The front of a robot's left shin cover takes knocks just below and above the knee, and wants a dark guard there that can be replaced alone. From the knee axis (z up, front at -y), the cover has a flat front with a bevel on each side: at z = -54 the flat runs from x = -35 to 16 at y = -57 and the bevels end at x = -63 and 45, y = -33; at z = 0 from -34 to 6 at y = -54, ending at -62 and 35, y = -30; at z = 36 from -35 to 5 at y = -50, ending at -61 and 32, y = -28. The shin's cover ends at z = 33, and between z = 20 and 38 the thigh's cover leaves x = -52 to 22 free. Fifty a year.

The guard must lie close on a faceted surface that changes with height, so its back is that surface itself, set off by 0.1 mm for the adhesive. Its front is the same surface 4 mm out. This gives an even wall of 3.9 mm, thicker than a cover needs, because this is the piece that gets hit.

Seen from the front it is a shield 91 mm high: about 70 mm wide a little above the knee axis, and narrowing toward both ends. The upper end stops at z = 35, 2 mm past the edge that it guards, and keeps clear of the thigh's cover. It wraps onto both bevels, which locate it sideways while the adhesive sets. Corner radii of 10 to 20 mm leave no tip that could catch and lift.

Sintered PA12 is tough and follows the double curves at no extra cost; for 50 pieces a mould would never pay. It is painted dark. Bonding keeps screw heads off the face that takes the knocks.

The model, in CadQuery:

```python
"""Left knee pad."""

import math
import cadquery as cq

SHIN_ROWS = [(-396, -39, 39, -30, 44, -17, 17, 16, 14), (-368, -39, 39, -36, 44, -17, 17, 20, 14), (-325, -35, 35, -35, 44, -15, 15, 22, 14), (-280, -36, 34, -37, 44, -16, 15, 22, 14),
             (-235, -47, 39, -46, 48, -23, 18, 25, 16), (-190, -63, 47, -56, 55, -34, 22, 24, 18), (-145, -68, 52, -59, 57, -37, 23, 24, 18), (-99, -66, 52, -59, 57, -37, 23, 22, 17),
             (-54, -63, 45, -57, 52, -35, 16, 24, 15), (0, -62, 35, -54, 44, -34, 6, 24, 12), (36, -61, 32, -50, 44, -35, 5, 22, 12)]
KNEE_PAD = [(-25, -56, 14), (-1, -56, 14), (23, 10, 20), (10, 38, 10), (-38, 38, 10), (-51, 10, 20)]


def along_y(corners, y0, y1):
    """A prism between two heights in y, through (x, z, corner radius)."""
    body = cq.Workplane("XZ", origin=(0, y1, 0)).polyline([c[:2] for c in corners]).close().extrude(y1 - y0)
    for u, v, radius in corners:
        body = body.edges(cq.selectors.NearestToPointSelector((u, (y0 + y1) / 2, v))).fillet(radius)
    return body


def even(rows, count):
    """Rows at even steps, on curves that pass through the given ones and never overshoot them."""
    steps = [math.hypot(b[0] - a[0], max(abs(v - u) for u, v in zip(a[1:4], b[1:4]))) for a, b in zip(rows, rows[1:])]
    rates = [[(v - u) / h for u, v in zip(a, b)] for a, b, h in zip(rows, rows[1:], steps)]
    slopes = [rates[0], *([2 * p * q / (p + q) if p * q > 0 else 0 for p, q in zip(a, b)] for a, b in zip(rates, rates[1:])), rates[-1]]
    out = []
    for i in range(count):
        s, k = i * sum(steps) / (count - 1), 0
        while k < len(steps) - 1 and s > steps[k]:
            s, k = s - steps[k], k + 1
        t, h = s / steps[k], steps[k]
        out.append([(1 + 2 * t) * (1 - t) ** 2 * a + t * (1 - t) ** 2 * h * p + t * t * (3 - 2 * t) * b + t * t * (t - 1) * h * q for a, b, p, q in zip(rows[k], rows[k + 1], slopes[k], slopes[k + 1])])
    return out


def inset(corners, wall):
    """An anticlockwise polygon with each side moved in by wall."""
    points, out = [cq.Vector(*c) for c in corners], []
    for a, b, c in zip(points[-1:] + points, points, points[1:] + points[:1]):
        m, n = (cq.Vector(0, 0, 1).cross(side).normalized() for side in (b - a, c - b))
        out.append(b + (m + n) * (wall / (1 + m.dot(n))))
    return out


def faceted(rows, wall=0.0, soft=0.2):
    """A limb's skin: a flat front, bevels and sides, with the share soft of each side blended into its corners. With wall, the room inside, open at both ends."""
    rows, sections = even(rows, 16), []
    rows[0][0] -= 0.5 * bool(wall)
    rows[-1][0] += 0.5 * bool(wall)
    for z, x0, x1, y0, y1, f0, f1, front, rear in rows:
        p = inset([(f0, y0, z), (f1, y0, z), (x1, y0 + front, z), (x1, y1 - rear, z), (f1, y1, z), (f0, y1, z), (x0, y1 - rear, z), (x0, y0 + front, z)], wall)
        share = [soft * s for s in (0.5, 1, 0.5, 1)] * 2
        edges = []
        for k in range(8):
            a, b, c = p[k - 2], p[k - 1], p[k]
            edges += [cq.Edge.makeLine(a + (b - a) * share[k - 2], b + (a - b) * share[k - 2]), cq.Edge.makeBezier([b + (a - b) * share[k - 2], b, b + (c - b) * share[k - 1]])]
        sections.append(cq.Wire.assembleEdges(edges))
    return cq.Workplane(obj=cq.Solid.makeLoft(sections))


def shin_skin(wall):
    return faceted(SHIN_ROWS, wall, 0.4)


result = (
    shin_skin(-4)
    .cut(shin_skin(-0.1))
    .intersect(along_y([(u, min(v, 35), r) for u, v, r in KNEE_PAD], -90, 0))
)
```
